Seventy-five of these sheets make the 15 mm high stator core of a 24-coil motor whose magnets run outside it, at a radius of 17.75 mm. That is 150,000 a year. From the axis, the core bonds onto a 17.94 mm tube with a flat 8.57 away, which takes 0.35 N m. Each tooth carries a peak flux of 35 µWb, at up to 146 Hz. Each flank of a tooth takes 0.1 mm of insulating coat and 0.81 mm of winding; the outermost layer lies between radii 12.5 and 16.7. The wire, 0.25 mm thick, is laid in from outside.

At this number a progressive die is the obvious tool, and it punches this slot shape at no extra cost a sheet. The sheet is 0.2 mm electrical steel, ordered as NO20-13, since M270-35A comes 0.35 mm thick; eddy loss goes with thickness squared, so it is a third of that in 0.35 mm.

A tooth of 1.3 mm carries 35 µWb/(1.3 × 15 mm²) = 1.8 T. A wider one would take winding room: neighbouring coils already pass only about 0.2 mm apart. The yoke takes half the flux on 1.2 mm, about 1 T. The outside is 35 mm, for a 0.25 mm air gap. Slot mouths of 1.4 mm let the wire in, and the tooth tips spread behind them to gather flux and hold the coil. The bore is 18 mm with a flat at 8.6, which leaves 0.03 for glue and keys the core. Slot corners have R0.15.

The part in build123d (millimetres):

```python
"""Core sheet."""

from math import sqrt
from build123d import *

SLOTS = 24
SHEET_T = 0.2
STATOR_D, STATOR_BORE, YOKE_D, KEY_FLAT = 35, 18, 20.4, 8.6
TOOTH_W, TOOTH_END, SHOE_T, SLOT_MOUTH, SHEET_CORNER_R = 1.3, 16.7, 0.45, 1.4, 0.15
TOOTH_ANGLES = [(k + 0.5) * 360 / SLOTS for k in range(SLOTS)]
SLOT_SIDE = [tuple(Vector(along, -TOOTH_W / 2).rotate(Axis.Z, TOOTH_ANGLES[0]))[:2] for along in (sqrt(YOKE_D ** 2 - TOOTH_W ** 2) / 2, TOOTH_END)]
SLOT_SIDE += [(STATOR_D / 2 - SHOE_T, SLOT_MOUTH / 2), (STATOR_D / 2 + 0.4, SLOT_MOUTH / 2)]
SHEET_SLOT = [(x, -y) for x, y in SLOT_SIDE] + SLOT_SIDE[::-1]


def sheet_bore_outline():
    """The core's bore; its flat carries the torque into the tube and clocks the leads."""
    with BuildSketch(mode=Mode.PRIVATE) as bore:
        Circle(STATOR_BORE / 2)
        with Locations((0, -KEY_FLAT)):
            Rectangle(STATOR_D, STATOR_D, align=(Align.CENTER, Align.MIN), mode=Mode.INTERSECT)
    return bore.sketch


with BuildSketch() as slot:
    Polygon(*SHEET_SLOT, align=None)
    fillet(slot.vertices(), SHEET_CORNER_R)
with BuildPart() as sheet:
    with BuildSketch():
        Circle(STATOR_D / 2)
        add(sheet_bore_outline(), mode=Mode.SUBTRACT)
        with PolarLocations(0, SLOTS):
            add(slot.sketch, mode=Mode.SUBTRACT)
    extrude(amount=SHEET_T)

result = sheet.part
```
